- Carries two wheels of a pallet cart and turns them; up to 176 rpm.
- Datum: the axle's middle.
- Flange bearings, bore 35, centred at ±406; their screws grip the axle. It is pushed in sideways through both.
- Wheel hubs, bore 35, from ±446 to a web at ±486. The web must be clamped against the axle's end. Keys 10 × 8 × 32 at ±465.
- Chain sprocket, bore 35, from -274.6 to -246.6, key 10 × 8 × 25; chain line at -271, pitch radius 38.6.
- Load: 4.3 kN up at each wheel's middle, ±468.5; 99 N m peak from the chain, which pulls level with 2.6 kN.
- Cold store.
- 200 a year.

Because the axle slides through both bearings, it has one diameter from end to end: ground 35 mm bar, sawn to 972 mm so that its ends meet both hub webs.

The wheels bend it with 4.3 kN × 62.5 mm = 270 N m all the way between the bearings. The chain adds 289 N m at right angles, which makes 395 N m at the sprocket. The keyway there leaves a section modulus of about 3,570 mm³, so the stress is 111 MPa. It reverses with every turn and the keyway is a notch, hence 42CrMo4 and not plain steel.

The three keyways are closed, 10 mm wide and 5 mm deep, and lie in one line, so they are milled in one clamping. Each end has an M8 thread 21 mm deep for the screw that clamps the wheel. Chamfers of 0.5 mm lead the axle into the bearings.

CAD program (build123d, mm):

```python
"""Drive axle."""

from collections import namedtuple
from build123d import *

PITCH = {3: 0.5, 4: 0.7, 5: 0.8, 6: 1, 8: 1.25, 10: 1.5, 12: 1.75, 14: 2}
TAP_DRILL = {3: 2.5, 4: 3.3, 5: 4.2, 6: 5, 8: 6.8, 10: 8.5}
TAP_RUNOUT, DRILL_POINT = 3, 0.3  # pitches drilled past a blind thread; height of the drill's point per diameter
LEAD_IN = 0.5
AXLE_D = 35
WHEEL_X = 491
HUB_WEB = 5
AXLE_LENGTH = 2 * (WHEEL_X - HUB_WEB)
AXLE_TAP = 21
WHEEL_KEY_X, WHEEL_KEY_L = 465, 32
Key = namedtuple("Key", "wide high in_shaft in_hub")
KEYS = {**dict.fromkeys((19, 20), Key(6, 6, 3.5, 2.8)), **dict.fromkeys((32, 35), Key(10, 8, 5, 3.3))}  # DIN 6885, by shaft
Chain = namedtuple("Chain", "pitch roller inside inner pin plate waist outer tooth rows over_pins")
CHAIN_08B = Chain(12.7, 8.51, 7.75, 11.3, 4.45, 11.81, 9.4, 1.55, 7.2, (0,), 17)  # ISO 606
Run = namedtuple("Run", "chain first second links x turnbuckles")  # teeth of both sprockets; x of the chain's middle; the pins at which turnbuckles start
TRAVEL_RUN = Run(CHAIN_08B, 19, 19, 56, -271, ())
Hub = namedtuple("Hub", "bore d start end screw")  # along the shaft, from the chain's middle
AXLE_HUB = Hub(35, 60, -3.6, 24.4, 14)
AXLE_KEY_L = 25
AXLE_KEY_X = TRAVEL_RUN.x + (AXLE_HUB.start + AXLE_HUB.end) / 2
BOTH = (-1, 1)


def tapped_hole(d, depth):
    """A blind thread that runs down from z = 0, with the tap drill's hole and point under it."""
    core, drilled = TAP_DRILL[d], depth + TAP_RUNOUT * PITCH[d]
    with BuildPart() as hole:
        with BuildSketch(Plane.XZ):
            Polygon((0, 0), (0, -drilled - DRILL_POINT * core), (core / 2, -drilled), (core / 2, -depth), (d / 2, -depth), (d / 2, 0), align=None)
        revolve(axis=Axis.Z)
    return hole.part


def at(point, z=(0, 0, 1), x=None):
    """A place: where a piece's origin and its z and x axes lie."""
    return Plane(origin=point, x_dir=x or ((0, 1, 0) if abs(z[0]) > 0.9 else (1, 0, 0)), z_dir=z).location


def keyed_shaft(d, length, keyways):
    """Ground bar, with a closed keyway at each x and length."""
    key = KEYS[d]
    with BuildPart() as bar:
        Cylinder(d / 2, length, rotation=(0, 90, 0))
        chamfer(bar.edges().filter_by(GeomType.CIRCLE), LEAD_IN)
        with BuildSketch(Plane.XY.offset(d / 2 - key.in_shaft)):
            for x, long in keyways:
                with Locations((x, 0)):
                    SlotOverall(long, key.wide)
        extrude(amount=key.high, mode=Mode.SUBTRACT)
    return bar.part


IDLE_KEYWAYS = [(s * WHEEL_KEY_X, WHEEL_KEY_L) for s in BOTH]
DRIVE_KEYWAYS = IDLE_KEYWAYS + [(AXLE_KEY_X, AXLE_KEY_L)]
keyways = DRIVE_KEYWAYS

with BuildPart() as bar:
    add(keyed_shaft(AXLE_D, AXLE_LENGTH, keyways))
    with Locations(*[at((s * AXLE_LENGTH / 2, 0, 0), (s, 0, 0)) for s in BOTH]):
        add(tapped_hole(8, AXLE_TAP), mode=Mode.SUBTRACT)

result = bar.part
```
